A cover is needed for the steering actuator on top of a rover's wheel; four a year. Its base plane is zero, and the actuator's axis is the origin.

The actuator is 82 mm in diameter up to 12 mm, 62 mm up to 28 mm, and 36 mm up to 55 mm. Four M4 screw heads stand on its widest part, on a circle of 72 mm, and reach a height of 16 mm. Its plug sticks out to x = -20 at a height of 47 mm. It has M3 threads in its side at y = ±41, height 6 mm. An upright plate stands 50 mm from the axis, square to a line 25 degrees from +x toward +y.

A ribbed conduit of 28 mm diameter (grooves 23 mm, one every 11 mm) arrives along the x axis from -x, at height 47, and ends at x = -37. It must stay in when pulled by hand. Two cables come in it: one ends at the plug, the other, 5.5 mm thick with a 14 x 9 mm plug on it, leaves toward -y at x = -19, height 47, through a split grommet.

Rain, dust and flying stones are normal.

The actuator is wide at the bottom and narrow on top, and the cables need room only along x. So the cap is a round skirt of 94 mm with a box 46 mm wide on it, 64 mm high in all. The skirt's wall is 5.7 mm, where stones hit; the box's sides and top have 3 mm.

Sintered PA12 suits four a year: it needs no mould, and the barb inside the conduit's mouth would be awkward to machine. That mouth is bored 27.7 mm, with a ridge down to 25 mm that drops into the hose's last groove. The hose is pushed in past it and needs no clamp.

The side hole is 18 mm, because the cable's plug measures 16.6 mm across its corners. Two M3 screws at height 6 hold the cap sideways, so no hole opens upward to the rain. The shoulder is rounded at 18 mm.

The part in CadQuery (millimetres):

```python
"""Mirrored steering cap."""

import cadquery as cq

CONDUIT_RIB = 11
CONDUIT_GRIP, CONDUIT_BARB = 27.7, 25  # each mouth has a barb that catches the conduit's last groove
PLUG_WAY = 18  # passes the cable's plug of 14 x 9; the grommet is split, and goes in after the cable
STEER_D = 82
STEER_MOTOR_D = 62
CAP_D = 94
CAP_SKIRT = 30
CAP_H = 64
CAP_W = 46
CAP_SCREW_Z = 6
CAP_WALL, CAP_SHOULDER, CAP_BLEND = 3, 18, 3.5
CLEAR = {3: 3.4, 4: 4.5, 5: 5.5, 6: 6.6, 8: 9}  # ISO 273, medium


def half_section(plane, *corners):
    """A round piece about the plane's y axis, through corners (diameter, y)."""
    points = [(d / 2, y) for d, y in corners]
    return cq.Workplane(plane).polyline(points).close().revolve(360, (0, 0), (0, 1))


def conduit_mouth(plane, deep, out):
    """A bore for a conduit that ends on the plane, with the barb in its last groove."""
    barb = CONDUIT_RIB / 2
    return half_section(plane, (0, -deep), (CONDUIT_GRIP, -deep), (CONDUIT_GRIP, barb - 2), (CONDUIT_BARB, barb), (CONDUIT_GRIP, barb + 2), (CONDUIT_GRIP, out), (0, out))


CAP_MOUTH_Z, CAP_MOUTH_R, CAP_LEAD_X = 47, 37, -19
hand = -1

shoulder = CAP_SKIRT + CAP_WALL
side = [(CAP_D / 2 + 1, 0), (CAP_D / 2 + 1, shoulder), (CAP_W / 2, shoulder), (CAP_W / 2, CAP_H)]
cap = (
    cq.Workplane("YZ")
    .polyline(side + [(-y, z) for y, z in side[::-1]])
    .close()
    .extrude(CAP_D, both=True)
)
cap = (
    cap.edges("|X")
    .filter(lambda e: abs(e.Center().y) > CAP_D / 2 and e.Center().z > 1)
    .fillet(CAP_SHOULDER)
)
cap = (
    cap.edges("|X")
    .filter(lambda e: abs(e.Center().y) < CAP_W / 2 + 1)
    .fillet(CAP_BLEND)
)
cap = cap.intersect(
    cq.Workplane("XY").circle(CAP_D / 2).extrude(CAP_H + 1).rotate((0, 0, 0), (0, 0, 1), 90)
)
cap = (
    cap.faces()
    .sort(lambda f: f.Area())[-1]
    .edges()
    .filter(lambda e: e.BoundingBox().zmin > 1)
    .fillet(2)
)
cap = cap.faces("<Z").edges().chamfer(2)

cap = cap.cut(
    half_section(cq.Plane.named("XZ"), (0, 0), (STEER_D + 0.6, 0), (STEER_D + 0.6, CAP_SKIRT - 11), (STEER_MOTOR_D + 4, CAP_SKIRT), (0, CAP_SKIRT))
)
cap = cap.cut(
    cq.Workplane("XY", origin=(0, 0, CAP_SKIRT - 12))
    .rect(CAP_D - 16, CAP_W - 2 * CAP_WALL)
    .extrude(CAP_H - CAP_SKIRT + 9)
    .edges("|Z")
    .fillet(8)
)
cap = cap.cut(
    conduit_mouth(cq.Plane(origin=(-CAP_MOUTH_R, 0, CAP_MOUTH_Z), xDir=(0, 1, 0), normal=(0, 0, 1)), 6, 12)
)
cap = cap.cut(
    cq.Workplane("XZ")
    .workplane(offset=4 - hand * CAP_W / 2)
    .center(CAP_LEAD_X, CAP_MOUTH_Z)
    .circle(PLUG_WAY / 2)
    .extrude(-8)
)
cap = cap.cut(
    cq.Workplane("XZ").center(0, CAP_SCREW_Z).circle(CLEAR[3] / 2).extrude(CAP_D, both=True)
)

result = cap
```
